We need the upright of a robot's floor stand, 400 a year. It is welded between a foot plate and a top plate whose facing surfaces are 667 mm apart, and it carries a 665 kg robot and a tilting moment of 12 kN m.

Take the foot plate's upper face and the robot's vertical axis as datum. Levelling screws stand inside, up to 343 mm from the axis. The foot plate is flat out to 368 mm, and the outer weld must fit on it too.

A cable box hangs on the rear, centred 425 mm up. Its four M6 screws sit 56 mm to each side and 102 mm above and below that centre. Its feet will be shaped to your surface. The cables enter through a rubber bush for a 56 mm hole, 78 mm below the box's centre. Indoors, with coolant splashes.

The upright has to carry bending from any direction, so a round tube is the natural section. At 710 mm outside and 6 mm wall its bore is 698 mm, which clears the levelling screws by 6 mm. Outside, 13 mm of flat plate is left for the weld.

Stress is low: 12 × 10⁶ / (π × 352² × 6) = 5 MPa. The wall is set by other things. It gives an M6 thread six full turns, so the cable box needs no nuts inside a closed stand, and it welds easily to thick plates.

S235 sheet is laser-cut flat, rolled and seam-welded. The four thread holes and the 56 mm cable hole are all on the rear. The thread holes are drilled and tapped after rolling, parallel to one another like the box's screws; cut in the flat sheet, they would splay by 9° to each side and the screws would not enter. The ends are plain and square, 667 mm apart, and both plates are simply welded on.

The part in FreeCAD (millimetres):

```python
"""Pedestal tube."""

import FreeCAD as App
import Part
from FreeCAD import Vector

PEDESTAL_H = 735


def corners(x, y):
    return [(x, y), (-x, y), (-x, -y), (x, -y)]


FOOT_T = 45
TUBE_D, TUBE_T = 710, 6
TOP_T = 23
TUBE_H = PEDESTAL_H - FOOT_T - TOP_T
JUNCTION_Z = 470


def holes(origin, points, d, depth, above=1):
    """Plain holes or flat-bottomed sinks."""
    # seen from behind the tube: x runs along -Y, y along +Z
    return [
        Part.makeCylinder(d / 2, depth + above, origin + Vector(-above, -x, y), Vector(1, 0, 0))
        for x, y in points
    ]


TUBE_WAY = (0, -78, 56)  # the harness's way from the junction box
JUNCTION_HOLES = corners(56, 102)
TUBE_BACK = Vector(-TUBE_D / 2, 0, JUNCTION_Z - FOOT_T)

tube = Part.makeCylinder(TUBE_D / 2, TUBE_H).cut(Part.makeCylinder(TUBE_D / 2 - TUBE_T, TUBE_H))
tube = tube.cut(holes(TUBE_BACK, JUNCTION_HOLES, 6, 30))
tube = tube.cut(holes(TUBE_BACK, [TUBE_WAY[:2]], TUBE_WAY[2], 30))

result = tube
Part.show(result)
```
